- Holds a drone's slide-in battery in the hull and lets go at a finger's press; one on each flank of the pack.
- Datum: the stem's axis where it crosses the pack's middle; x toward the tail, y outward, z up.
- Pack: flank at y 23.3, wall 0.9 mm. The stem's opening is 3.5 mm long and 12.3 mm high.
- Spring: 3.6 mm outside, 2.8 mm bore, from y 10.8 to 20.8, pushing outward with 2.6 N. Behind its seat is a 2.7 mm guide hole.
- Hull catch: its front face starts at x -17.7, y 26.3, and leans 15° toward the tail as it goes outward. Its back face is at x -15.9.
- Hull wall: inner face at y 27.35 ahead of x -14.3. Behind that is an open notch 12.6 mm high, in a flank at y 28.6.
- Travel: 1.5 mm inward. The pack pushes in toward the nose and must latch by itself.
- Load: 11 N toward the tail, if one latch holds the 0.33 kg pack in a hard landing.
- 600,000 a year.

One moulding does it all: button, hook, stem and guide pin. Its two halves mirror each other about the middle, so turned over it fits the other flank, and one mould serves both. The tool parts at that middle plane. The material is the flame-retardant PC-ABS of battery cases, since the stem reaches inside.

The hook overlaps the catch by 1.0 mm, so 1.5 mm of travel frees it with 0.5 mm to spare. Its face has the catch's 15° rake: a pull on the pack draws the hook outward, deeper into hold. A slope of about 27° on its nose pushes it aside as the pack slides in.

The neck behind the hook is 1.2 mm thick and 12 mm high. With 11 N acting 1.4 mm off its middle, it sees about 6 MPa.

A flange on the stem stops inside the case, so the spring can't push the latch out. The 2.5 mm pin runs through the spring into the guide hole and keeps the motion straight.

CAD program (CadQuery, mm):

```python
"""Battery latch. Button, hook with a lead-in, a stem whose flange stops inside the case, and a guide pin through the spring.

The brief's datum is at x = LATCH_X (48.2) here; y and z are the same.
"""

import math
import cadquery as cq

PACK = [(-71, 23.3, 2), (52.5, 23.3, 3), (56.5, 18, 4)]
LATCH_HALF_HEIGHT, LATCH_TRAVEL, LATCH_X, LATCH_SEAT_Y, LATCH_BACK_Y = 6, 1.5, 48.2, 10.8, 20.8
CATCH_X, LATCH_PIN_D = 30.5, 2.5


def bends(corners):
    """Each corner with its radius, and the directions into it and out of it."""
    points = [cq.Vector(x, y, 0) for x, y, _ in corners]
    for k, point in enumerate(points):
        yield point, corners[k][2], (point - points[k - 1]).normalized(), (points[(k + 1) % len(points)] - point).normalized()


def inset(corners, depth):
    """The outline moved inward."""
    hand = math.copysign(1, sum(a[0] * b[1] - a[1] * b[0] for a, b in zip(corners, [*corners[1:], corners[0]])))
    moved = []
    for point, radius, into, out in bends(corners):
        point = point + cq.Vector(0, 0, hand).cross(into + out) * (depth / (1 + into.dot(out)))
        convex = math.copysign(1, hand * into.cross(out).z)
        moved.append((point.x, point.y, radius and max(radius - convex * depth, 0.3)))
    return moved


def outline(corners, z=0):
    """A closed wire through corners (x, y, radius); the first corner is sharp."""
    wire = cq.Workplane("XY", origin=(0, 0, z)).moveTo(*corners[0][:2])
    for point, radius, into, out in list(bends(corners))[1:]:
        if radius:
            half = into.getAngle(out) / 2
            reach, sag = radius * math.tan(half), radius * (1 / math.cos(half) - 1)
            start, middle, end = point - into * reach, point + (out - into).normalized() * sag, point + out * reach
            wire = wire.lineTo(start.x, start.y).threePointArc((middle.x, middle.y), (end.x, end.y))
        else:
            wire = wire.lineTo(point.x, point.y)
    return wire.close().val()


def slab(corners, height, draft=1.0):
    """An outline drawn up from z = 0, narrowing by the draft."""
    far = inset(corners, height * math.tan(math.radians(draft)))
    return cq.Workplane(obj=cq.Solid.makeLoft([outline(corners), outline(far, height)], True))


x0, x1, inner = LATCH_X - 1.7, LATCH_X + 1.7, PACK[0][1] + LATCH_TRAVEL
corners = [
    (CATCH_X - 4.6, inner, 0), (CATCH_X - 4.6, 25.6, 0), (CATCH_X - 1.2, 27.3, 0), (CATCH_X - 0.2, 27.3, 0), (CATCH_X - 0.55, 26, 0),
    (CATCH_X + 3.6, 26, 0), (CATCH_X + 3.6, 28.9, 0.5), (43, 28.9, 10), (51.5, 26, 0.5), (51.5, inner, 0), (x1, inner, 0),
    (x1, 22.2, 0), (x1 + 1.2, 22.2, 0), (x1 + 1.2, LATCH_BACK_Y, 0), (x0 - 1.2, LATCH_BACK_Y, 0), (x0 - 1.2, 22.2, 0), (x0, 22.2, 0), (x0, inner, 0),
]
pin = (
    cq.Workplane("XZ", origin=(LATCH_X, LATCH_BACK_Y + 0.5, 0))
    .circle(LATCH_PIN_D / 2)
    .extrude(LATCH_BACK_Y + 0.5 - (LATCH_SEAT_Y - 1.2))
)
latch = slab(corners, LATCH_HALF_HEIGHT, 0.6).mirror("XY", union=True).union(pin)

result = latch
```
